We need the cylinder tube of a pneumatic pallet stopper, 5,000 a year. It hangs through a 133 mm opening. Lower end is z = 0, port side +Y.

- Piston: 80 mm, with soft seal and magnet, between z = 15 and 91. Its guide ring pushes sideways with 10 kN at z = 64.
- Cover: lands at z = 113. Its spigot fills the bore to z = 99, then a 74 mm nose runs to z = 94. Four M12 screws on a 77 mm square reach 19.5 mm in.
- Air: 1 MPa, arriving from the cover at x = ±17.5, y = 50. The +X side feeds below the piston, the other above. Both also need G1/4 ports underneath.
- End plate: 82.92 mm rim from z = 2 to 9, 74 mm neck to z = 13. It must hold against 5.4 kN.
- 4 mm round switches on the other three sides.

Passages, switch grooves and screw lobes all run lengthwise, so I extrude the section in 6063-T6 and machine only bore, ends, threads and two slanted air holes. The bore is honed and hard anodised for the seal.

The outline stays within a 132 mm circle. Three faces are sunk to 42.5 mm from the axis to save metal, each with a 3 mm rib along its middle. The end plate sits in an 83 mm recess under a swaged lip, and the swaging leaves a groove 43.25 mm from the axis. Without the ribs it would break through. The lip is 1.2 mm thick, so 5.4 kN shears it at 17 MPa.

Two 4 mm holes join the 7 mm passages to the bore at z = 13 and 95, beside the necks of plate and cover. They slant at 45°, so a drill reaches each through the nearer open end, and the lower one meets its passage above the port thread. The M12 threads are 23 mm deep.

CAD program (CadQuery, mm):

```python
"""Tube."""

from math import cos, hypot, radians, sin, tan
import cadquery as cq

# Thread: d, pitch, drill
M12 = (12, 1.75, 10.2)
G_QUARTER = (13.157, 1.337, 11.8)  # G1/4 to ISO 228, for the air fittings
DRILL_POINT = 140
BORE = 80
TUBE_L, TUBE_W, TUBE_CIRCLE = 113, 98, 132
TUBE_SUNK, LOBE_FOOT, LOBE_R = 42.5, 28, 3
RIB_W, RIB_H, RIB_FLARE, RIB_R = 26, 3, 0.7, 0.5
PORT_FACE, PORT_BOSS_W, PORT_BOSS_FLARE = 60, 50, 2.5
SWITCH_GROOVE_D, SWITCH_MOUTH, SWITCH_PITCH, SWITCH_AT = 4.3, 3.1, 48, 40.5  # for 4 mm round magnetic switches
PASSAGE_D, PASSAGE_X, PASSAGE_Y = 7, 17.5, 50
BOTTOM_PORT = (G_QUARTER, 12.5, 15)  # thread, depth, drilled
FEED_D, FEED_SLANT, FEED_LOW_Z, FEED_HIGH_Z = 4, 45, 13, 95  # slanted drillings from the chambers to the passages
SCREW_PITCH = 77
SCREW_HOLE = (M12, 23, 28)  # thread, depth, drilled
TUBE_LEAD = 1
RECESS_D, LIP_D, LIP_H, SWAGE_D, SWAGE_DEPTH = 83, 81, 2, 86.5, 0.8  # the lip is swaged over the bottom plate
PLATE_RIM_H = 7


def turned(points):
    """A solid of revolution about Z through points (radius, z)."""
    return cq.Workplane("XZ").polyline(points).close().revolve(360, (0, 0, 0), (0, 1, 0))


def point_length(d):
    return d / 2 / tan(radians(DRILL_POINT / 2))


def drilling(d, depth):
    """A drilled hole with its point, from z = 0 down."""
    return turned([(0, 0), (d / 2, 0), (d / 2, -depth), (0, -depth - point_length(d))])


def tapping(hole):
    """A blind tapped hole, from z = 0 down."""
    (d, _, drill), depth, drilled = hole
    return turned([(0, 0), (d / 2, 0), (d / 2, -depth), (drill / 2, -depth),
                   (drill / 2, -drilled), (0, -drilled - point_length(drill))])


def from_axis(edge):
    return hypot(edge.Center().x, edge.Center().y)


def tube_body():
    """Four screw lobes, three sunk faces and the port boss."""
    half = TUBE_W / 2
    crest = LOBE_FOOT + half - TUBE_SUNK
    side = [(LOBE_FOOT, -TUBE_SUNK), (crest, -half), (half, -half), (half, -crest), (TUBE_SUNK, -LOBE_FOOT), (TUBE_SUNK, LOBE_FOOT),
            (half, crest), (half, half), (PORT_BOSS_W / 2 + PORT_BOSS_FLARE, half), (PORT_BOSS_W / 2, PORT_FACE)]
    feet_within = hypot(LOBE_FOOT, TUBE_SUNK) + 1
    return (
        cq.Workplane("XY")
        .polyline(side + [(-x, y) for x, y in side[::-1]]).close()
        .extrude(TUBE_L)
        .intersect(cq.Workplane("XY").circle(TUBE_CIRCLE / 2).extrude(TUBE_L))
        .edges("|Z").filter(lambda e: from_axis(e) > feet_within).fillet(LOBE_R)
        .edges("|Z").filter(lambda e: from_axis(e) < feet_within).fillet(2 * RIB_R)
    )


def feed_holes():
    """Mouth, direction and length of the slanted drillings: the +X passage lifts, the -X passage lowers."""
    length = (hypot(PASSAGE_X, PASSAGE_Y) - BORE / 2) / cos(radians(FEED_SLANT))
    for side, z in ((1, FEED_LOW_Z), (-1, FEED_HIGH_Z)):
        outward = cq.Vector(side * PASSAGE_X, PASSAGE_Y, 0).normalized()
        mouth = outward * (BORE / 2) + cq.Vector(0, 0, z)
        way = outward * cos(radians(FEED_SLANT)) + cq.Vector(0, 0, side * sin(radians(FEED_SLANT)))
        yield mouth, way, length


# The extruded section
top = TUBE_SUNK + RIB_H
rib = (
    cq.Workplane("XY")
    .polyline([(TUBE_SUNK, -RIB_W / 2 - RIB_FLARE), (top, -RIB_W / 2), (top, RIB_W / 2), (TUBE_SUNK, RIB_W / 2 + RIB_FLARE)])
    .close()
    .extrude(TUBE_L)
    .faces(">X").edges("|Z").fillet(RIB_R)
)
switch_places = [(SWITCH_AT, -SWITCH_PITCH / 2), (SWITCH_AT, SWITCH_PITCH / 2)]
switch_mouths = [(x + SWITCH_GROOVE_D / 2, y) for x, y in switch_places]
switch_grooves = (
    cq.Workplane("XY").pushPoints(switch_places).circle(SWITCH_GROOVE_D / 2).extrude(TUBE_L)
    .union(cq.Workplane("XY").pushPoints(switch_mouths).rect(SWITCH_GROOVE_D, SWITCH_MOUTH).extrude(TUBE_L))
)

tube = tube_body()
for angle in (180, 270, 360):
    tube = tube.union(rib.rotate((0, 0, 0), (0, 0, 1), angle))
    tube = tube.cut(switch_grooves.rotate((0, 0, 0), (0, 0, 1), angle))
tube = tube.cut(
    cq.Workplane("XY").pushPoints([(-PASSAGE_X, PASSAGE_Y), (PASSAGE_X, PASSAGE_Y)]).circle(PASSAGE_D / 2).extrude(TUBE_L)
)

# The bore, with the swaged lip and the plate recess below and the lead above
recess_top = LIP_H + PLATE_RIM_H
tube = tube.cut(turned([
    (0, 0), (SWAGE_D / 2, 0), (SWAGE_D / 2, SWAGE_DEPTH),
    (LIP_D / 2, SWAGE_DEPTH), (LIP_D / 2, LIP_H),
    (RECESS_D / 2, LIP_H), (RECESS_D / 2, recess_top),
    (BORE / 2, recess_top), (BORE / 2, TUBE_L - TUBE_LEAD),
    (BORE / 2 + TUBE_LEAD, TUBE_L), (0, TUBE_L),
]))

screw_hole = tapping(SCREW_HOLE)
for x in (-SCREW_PITCH / 2, SCREW_PITCH / 2):
    for y in (-SCREW_PITCH / 2, SCREW_PITCH / 2):
        tube = tube.cut(screw_hole.translate((x, y, TUBE_L)))

bottom_port = tapping(BOTTOM_PORT).rotate((0, 0, 0), (1, 0, 0), 180)
for x in (-PASSAGE_X, PASSAGE_X):
    tube = tube.cut(bottom_port.translate((x, PASSAGE_Y, 0)))

for mouth, way, length in feed_holes():
    start = cq.Plane(origin=mouth - way * FEED_D, normal=way * -1)
    feed = drilling(FEED_D, length + FEED_D).val().moved(cq.Location(start))
    tube = tube.cut(cq.Workplane(obj=feed))

result = tube
```
